- Handle of a lit conductor's baton that a robot's gripper holds and swings. It joins the tube, the light and the supply wires.
- Datum: the rear end of the baton's tube; distances run backward from there.
- Tube: acrylic, 16 mm outside, 13 mm inside, 378 mm long. The last 10 mm at its far end are taken up by a plug.
- Light: a rod 5.9 mm thick and 375 mm long, wired on its side, 4 mm ahead of its rear end. It has to fit inside the baton.
- Supply: two 1.2 mm wires, which leave sideways.
- Rubber pads press on opposite sides from 13 to 33 mm, with 70 N each. The jaws end at 11 mm. The gripper's front is at 38 mm.
- The baton weighs about 50 g; allow five times gravity in the swing.
- Yearly need: 1,000.

The light rod decides the inside. The tube offers 368 mm in front of its far plug, and the rod needs 375 mm, so at least 7 mm of it must sit in the handle. I bore a 6 mm hole to 12 mm behind the tube's end, which leaves 5 mm free at the far end.

A 4 mm cross hole meets this bore 8 mm behind the tube, where the rod has its contacts. The wires leave there, just ahead of the jaws, so the grip can't pinch them. With the bore and the cross hole alone, the wired rod wouldn't go in: its wires are 1.2 mm thick, and the bore leaves only 0.1 mm beside the rod. So a slot 4 mm wide, milled from outside through to the bore, runs from the cross hole to the plug's front end. The two wires, 2.4 mm side by side, slide in along it before the tube goes on.

The handle is 18 mm thick, 1 mm proud of the tube all round, so the tube butts on a shoulder. At 36 mm long it takes the full pads and stops 2 mm short of the gripper. A plug, 12.9 mm thick and 10 mm long, enters the tube with 0.05 mm all round for adhesive. At five times gravity it sees about 3 MPa in bending; without the slot it would be roughly 2 MPa.

White acrylic bonds well to the acrylic tube. The part is round, so I turn it from rod and cross-drill it; the slot is milled last.

CAD program (CadQuery, mm):

```python
"""Baton hilt. z runs forward from the handle's rear end; the brief's datum, the tube's rear end, lies at z = HILT_L."""

import math
import cadquery as cq

HILT_LEAD_D = 4
BATON_D = 16
BATON_WALL = 1.5
HILT_D = 18
HILT_L = 36
BATON_PLUG = 10
BATON_PLUG_R = BATON_D / 2 - BATON_WALL - 0.05
HILT_BORE_D = 6
HILT_BORE_L = 22
HILT_LEAD_Z = 28

hilt = (
    cq.Workplane("XY")
    .circle(HILT_D / 2)
    .extrude(HILT_L)
    .edges("%CIRCLE")
    .chamfer(0.5)
)
plug = (
    cq.Workplane("XY", origin=(0, 0, HILT_L))
    .circle(BATON_PLUG_R)
    .extrude(BATON_PLUG)
    .faces(">Z")
    .edges()
    .chamfer(0.5)
)
bore = (
    cq.Workplane("XZ", origin=(0, 0, HILT_L + BATON_PLUG))
    .polyline([
        (0, 0),
        (HILT_BORE_D / 2, 0),
        (HILT_BORE_D / 2, -HILT_BORE_L),
        (0, -HILT_BORE_L - HILT_BORE_D / 2 / math.tan(math.radians(59))),
    ])
    .close()
    .revolve(360, (0, 0), (0, 1))
)
# the cross hole, and the slot from it to the plug's front end, along which the rod's wires slide in
slot = (
    cq.Workplane("YZ", origin=(0, 0, HILT_L + BATON_PLUG))
    .slot2D(2 * (HILT_L + BATON_PLUG - HILT_LEAD_Z) + HILT_LEAD_D, HILT_LEAD_D, 90)
    .extrude(HILT_D)
)

result = hilt.union(plug).cut(bore).cut(slot)
```
